Please design the spine-side half of a binder ring. Datum: centre line of the ring mechanism on the back cover's face, x positive away from the spine, z up, rings shut.

The foot sits in a 1.3 mm steel plate at x = −5.7, z = 1.7, in an oblong hole, 3.8 mm along the spine by 3.1 mm across. The plate slopes 7.5° down toward the middle, and swings the ring 16.5° outward to open. The wire leaves through a housing slot from x = −3.6 to −8.8, about 4.5 mm up. The housing's shoulder falls from there to z = 2.2 at x = −10.

The tip meets the other half at x = 0, z = 36.5. That half is 3 mm round and ends in a 45° cone, 1.2 mm across its flat, which must be caught when 0.5 mm off line. The shut spine stands at x = −17.5 and the front cover at z = 38.8. Pages slide round this half. A finger pulls with up to 35 N at z = 25. We can't press recesses into wire ends. 2,000,000 a year.

To match the other tip, this half is 3 mm wire: low-carbon steel, hard drawn, nickel plated. The pull bends it to 35 x 22 / 2.65 = 290 MPa at the foot.

Right above the plate it bends out over the housing's shoulder at 3 mm radius, then follows two arcs of 12.5 mm, so pages meet no corner. The bow's outside lies at x = −16, which is 1.5 mm from the spine, and its top at z = 38, 0.8 mm under the cover.

The tip has a drilled socket of 1.5 mm, countersunk at 90° to a 2.4 mm mouth. That catches a cone 0.6 mm off line and draws it true.

The foot is swaged until it fills the oblong hole, so it can't turn. A collar above and a head below grip the plate. A wire former makes the bends, and tumbling takes off the burrs.

The model, in FreeCAD:

```python
"""Curved ring half.

The origin is in the middle of the plate's hole, at x = -5.7, z = 1.7 from the brief's datum.
Here z is square to the plate, so it leans 7.5 degrees toward the middle, and x runs down the plate toward the middle.
"""

from math import asin, atan2, cos, degrees, radians, sin, sqrt

import FreeCAD as App
import Part
from FreeCAD import Vector

HOUSING_W = 20
STRIP = 0.35
RIM_R = 0.8
RIM_Z = 2.2
PLATE = 1.3
TILT = 7.5
PRELOAD = 0.15  # with the rings closed, each rim is sprung outward by this from where it is drawn
FOOT_HOLE, FOOT_KEY, FOOT_OFFSET = 3.1, 3.8, 3.5  # oblong, so that the swaged foot can't turn; from the pivot
WIRE = 3
BOW_X, BOW_Z, BOW_R = -2, 20, 12.5  # the curved half's lower arc; the bow clears the shut spine by 1.5
RING_Z = 36.5  # the tips meet at this height, over the mechanism's centre line
FOOT, KNEE_R = 1.1, 3  # straight length from the plate's middle, and radius of the bend out of the housing
SOCKET_D = 1.5
SOCKET_DEPTH = 1
SOCKET_MOUTH = 2.4
COLLAR_D, COLLAR_H, SWAGE_D, SWAGE_H = 4.2, 0.4, 4.6, 0.5
RIM_X = HOUSING_W / 2 - STRIP - RIM_R
EDGE_R = PLATE / 2
PIVOT_X = RIM_X + RIM_R + PRELOAD - EDGE_R  # centre of a plate's outer edge


def polar(length, angle):
    return Vector(length * cos(radians(angle)), 0, length * sin(radians(angle)))


FOOT_AT = Vector(PIVOT_X, 0, RIM_Z) + polar(FOOT_OFFSET, 180 + TILT)
KNEE_AT = FOOT_AT + polar(FOOT, 90 + TILT) + polar(KNEE_R, TILT)  # centre of the first bend; like FOOT_AT, from the brief's datum but mirrored to positive x


def curved_moves():
    """Feeds, and bends as (angle, radius)."""
    centres = Vector(BOW_X + KNEE_AT.x, 0, BOW_Z - KNEE_AT.z)
    heading = degrees(atan2(centres.z, centres.x) + asin((BOW_R + KNEE_R) / centres.Length))
    between = sqrt(centres.Length**2 - (BOW_R + KNEE_R) ** 2)
    return [FOOT, (heading - 90 + TILT, KNEE_R), between, (90 - heading, BOW_R), RING_Z - BOW_R - BOW_Z, (-90, BOW_R), -BOW_X]


def ring_path(moves):
    """The wire's centre line, and the plane across its tip."""
    edges = []
    at, heading = Vector(0, 0, 0), 90
    for move in moves:
        start = at
        if isinstance(move, tuple):
            angle, radius = move
            middle = start + polar(2 * radius * sin(radians(abs(angle) / 4)), heading + angle / 4)
            at = start + polar(2 * radius * sin(radians(abs(angle) / 2)), heading + angle / 2)
            heading += angle
            edges.append(Part.Arc(start, middle, at).toShape())
        else:
            at = start + polar(move, heading)
            edges.append(Part.LineSegment(start, at).toShape())
    return Part.Wire(edges), (at, polar(1, heading))


def oblong(length, width, height):
    """An upright oblong block, long in y, with its middle at the origin."""
    r, y, z = width / 2, (length - width) / 2, -height / 2
    outline = Part.Wire([
        Part.Arc(Vector(r, y, z), Vector(0, y + r, z), Vector(-r, y, z)).toShape(),
        Part.LineSegment(Vector(-r, y, z), Vector(-r, -y, z)).toShape(),
        Part.Arc(Vector(-r, -y, z), Vector(0, -y - r, z), Vector(r, -y, z)).toShape(),
        Part.LineSegment(Vector(r, -y, z), Vector(r, y, z)).toShape(),
    ])
    return Part.Face(outline).extrude(Vector(0, 0, height))


def ring_half(moves):
    """The bent wire. Its foot is swaged: it fills the oblong hole, with a collar above the plate and a head below."""
    path, tip = ring_path(moves)
    wire = path.makePipeShell([Part.Wire(Part.makeCircle(WIRE / 2))], True, False)
    key = oblong(FOOT_KEY, FOOT_HOLE, PLATE)
    collar = Part.makeCylinder(COLLAR_D / 2, COLLAR_H, Vector(0, 0, PLATE / 2))
    swage = Part.makeCylinder(SWAGE_D / 2, SWAGE_H, Vector(0, 0, -PLATE / 2 - SWAGE_H))
    bottom = [e for e in swage.Edges if e.BoundBox.ZMax < -PLATE / 2 - SWAGE_H / 2]
    swage = swage.makeFillet(SWAGE_H / 2, bottom)
    return wire.fuse(key).fuse(collar).fuse(swage).removeSplitter(), tip


wire, (tip, out) = ring_half(curved_moves())
inward = out * -1
socket = Part.makeCylinder(SOCKET_D / 2, SOCKET_DEPTH, tip, inward)
mouth = Part.makeCone(SOCKET_MOUTH / 2, 0, SOCKET_MOUTH / 2, tip, inward)  # 90 degrees, to a point just below the socket's floor
result = wire.cut(socket.fuse(mouth)).removeSplitter()
Part.show(result)
```
